A robot's outdoor microphone needs a roof. The microphone is an upright cylinder, 52 mm in diameter, in front of a flat column of 2 mm sheet. Its axis is 28 mm from the sheet, and its top end is the height datum.

The sheet has two 4.5 mm holes, 27 mm to each side of the axis and 9 mm above the datum. They are reached from inside the column only. The cap should shed rain clear of the microphone and steady its upper end without pressing on it. Nothing limits the room above or in front. Expect sun, rain and the odd knock from people loading the robot. 200 a year.

Two hundred a year doesn't justify a mould, so the cap is milled from a block of 6061 in two set-ups.

It is 66 mm wide and reaches 61 mm from the column. That overhangs the microphone by 7 mm at the sides and in front. The outer corners are rounded to 12 mm, so they don't catch.

On a flat underside, drops would creep across the rim into the gap around the cylinder. A drip groove stops them, 3 mm wide and 2 mm deep, 2 mm in from the front and side edges. They fall from the lip outside it, 5 mm clear of the microphone. The groove also sets the reach: lip and groove take 5 mm, and with a reach of 58 mm the rim would be only 3.5 mm wide in front. At 61 mm it is 6.5 mm wide, as at the sides, which leaves a 1.5 mm wall between groove and recess. The groove is open at the back, so what gathers in it runs down the column beside the microphone. The back face goes on with a film of sealant, so that no rain runs down behind it.

A 53 mm recess, 5 mm deep, takes the top 4 mm of the cylinder. This leaves 0.5 mm around it and 1 mm above: it is steadied but not pressed.

The screws come from inside the column, so the back face has two blind M4 threads, 10 mm deep, and no screw shows outside. The block is 22 mm thick, which leaves room for those threads above the recess. It stays solid and weighs about 0.20 kg.

The part in CadQuery (millimetres):

```python
"""Microphone cap. x = 0 is the column's face, and the cap reaches toward -x; z = 0 is its underside, 4 mm below the microphone's top end."""

import cadquery as cq

PITCH = {3: 0.5, 4: 0.7, 5: 0.8, 6: 1, 8: 1.25}
MIC_D = 52
MIC_OUT = 28
MIC_CAP_SCREW = 27
DRIP_GROOVE = (2, 3, 2)  # distance from the edge, width, depth


def tap(body, points, size, depth):
    """A blind thread, with its core drilled two pitches deeper."""
    return (
        body.pushPoints(points)
        .hole(size, depth)
        .pushPoints(points)
        .hole(round(size - PITCH[size], 1), depth + 2 * PITCH[size])
    )


def cap_outline(inset=0):
    """Moved in by inset at the front and the sides, but not at the back."""
    half, radius = 33 - inset, 12 - inset
    front = -MIC_OUT - half
    return (
        cq.Sketch()
        .polygon([(0, -half), (0, half), (front, half), (front, -half), (0, -half)])
        .vertices("<X")
        .fillet(radius)
    )


def make_microphone_cap():
    edge, width, depth = DRIP_GROOVE

    # what is left between the two is the drip groove, open at the back
    groove = (
        cq.Workplane("XY")
        .placeSketch(cap_outline(edge))
        .extrude(depth)
        .cut(cq.Workplane("XY").placeSketch(cap_outline(edge + width)).extrude(depth))
    )
    bore = cq.Workplane("XY").center(-MIC_OUT, 0).circle((MIC_D + 1) / 2).extrude(5)

    cap = cq.Workplane("XY").placeSketch(cap_outline()).extrude(22).cut(groove).cut(bore)
    return tap(
        cap.copyWorkplane(cq.Workplane("YZ")),
        [(y, 13) for y in (-MIC_CAP_SCREW, MIC_CAP_SCREW)],
        4,
        10,
    )


result = make_microphone_cap()
```
